The red cap on top of a toy robot's head is also its touch pad: a 28 mm dot of copper foil, stuck behind the crown, must feel a finger through it. The foil's wire runs down into the head and must not be twisted.

Heights run up the head's axis from its centre. Two half shells close round the cap. They give it a ledge at 23, open inside a radius of 21, and an opening 48.3 mm across above it. Their inside slopes in over the ledge and leaves 1.3 mm of height at a radius of 24.8. The ledge has two slots 3.4 mm wide, at front and back, from 19 to 24.3 mm from the axis.

The crown may rise to 36. A child leans on it with 100 N, and the toy may fall on it from 850 mm. Make 50,000 a year.

Touch asks for a thin, even crown, and a leaning child asks for a stiff one. A dome serves both: ABS, 1.6 mm thick, with an outer radius of 54 mm and its top at 34.4. It carries the 100 N down its side wall to the ledge. The inside is a plain sphere, so the foil can be rubbed on without folds.

The wall is 48 mm across and passes the opening with 0.15 mm all round. At its foot a flange 50 mm across and 1.3 mm thick fits under the sloping shells, which trap it. No screw or cement is needed.

A round cap would turn under a child's hand and twist the wire. Two keys, 3 mm wide and 1.4 mm deep, drop into the ledge's slots and stop that.

It is injection-moulded in red and drawn along its axis. The gate sits on the flange, where the shells hide it. The crown's edge is rounded by 1 mm.

The model, in build123d:

```python
"""Head cap."""

import math
from build123d import *

THIN = 1.6
DRAFT = 1.0
CAP_R, CAP_FLANGE_R, CAP_SEAT, CAP_TOP, CAP_CROWN_R = 24, 25, 23, 34.4, 54
CAP_KEY = (3, 1.4)  # width and depth of the two keys that keep the cap from turning and twisting the foil's wire
TOP = Plane.XY


def outline(corners, grow=0.0):
    """A face from corners (u, v) or (u, v, radius), grown all round."""
    with BuildSketch() as sketch:
        Polygon(*[c[:2] for c in corners], align=None)
        for corner in (c for c in corners if len(c) > 2):
            fillet(sketch.vertices().sort_by_distance(corner[:2])[0], corner[2])
        if grow:
            offset(amount=grow, kind=Kind.INTERSECTION)
    return sketch.face()


def oblong(u0, u1, v0, v1, radius=0.0):
    return outline([(u, v, radius) if radius else (u, v) for u, v in ((u0, v0), (u1, v0), (u1, v1), (u0, v1))])


def prism(plane, face, base, tip, draft=0.0):
    """The face, drawn on the plane, from the height base to the height tip; it narrows by its draft."""
    way = plane.z_dir * (tip - base)
    solid = Solid.extrude(plane.offset(base) * face, way)
    if draft:
        ends = solid.faces().sort_by(Axis(plane.origin, way))
        solid = solid.draft(ends[1:-1], Plane(plane.offset(base).origin, z_dir=way), draft)
    return solid


CAP_BALL = CAP_TOP - CAP_CROWN_R  # the middle of the sphere that crowns the cap


def crown(radius, r):
    return r, CAP_BALL + math.sqrt(radius ** 2 - r ** 2)


inner = CAP_CROWN_R - THIN
with BuildPart() as cap:
    with BuildSketch(Plane.XZ) as section:
        with BuildLine():
            Polyline(crown(inner, CAP_R - THIN - 0.1), (CAP_R - THIN, CAP_SEAT), (CAP_FLANGE_R, CAP_SEAT), (CAP_FLANGE_R - 0.2, CAP_SEAT + 1.3),
                     (CAP_R, CAP_SEAT + 1.3), crown(CAP_CROWN_R, CAP_R - 0.1))
            RadiusArc(crown(CAP_CROWN_R, CAP_R - 0.1), (0, CAP_TOP), -CAP_CROWN_R)
            Line((0, CAP_TOP), (0, CAP_TOP - THIN))
            RadiusArc((0, CAP_TOP - THIN), crown(inner, CAP_R - THIN - 0.1), inner)
        make_face()
        fillet(section.vertices().sort_by_distance(crown(CAP_CROWN_R, CAP_R))[0], 1)
    revolve(axis=Axis.Z)
    for side in (-1, 1):
        key = oblong(*sorted((side * (CAP_R - THIN + 0.1), side * CAP_R)), -CAP_KEY[0] / 2, CAP_KEY[0] / 2, 0.3)
        add(prism(TOP, key, CAP_SEAT, CAP_SEAT - CAP_KEY[1], DRAFT))

result = cap.part
```
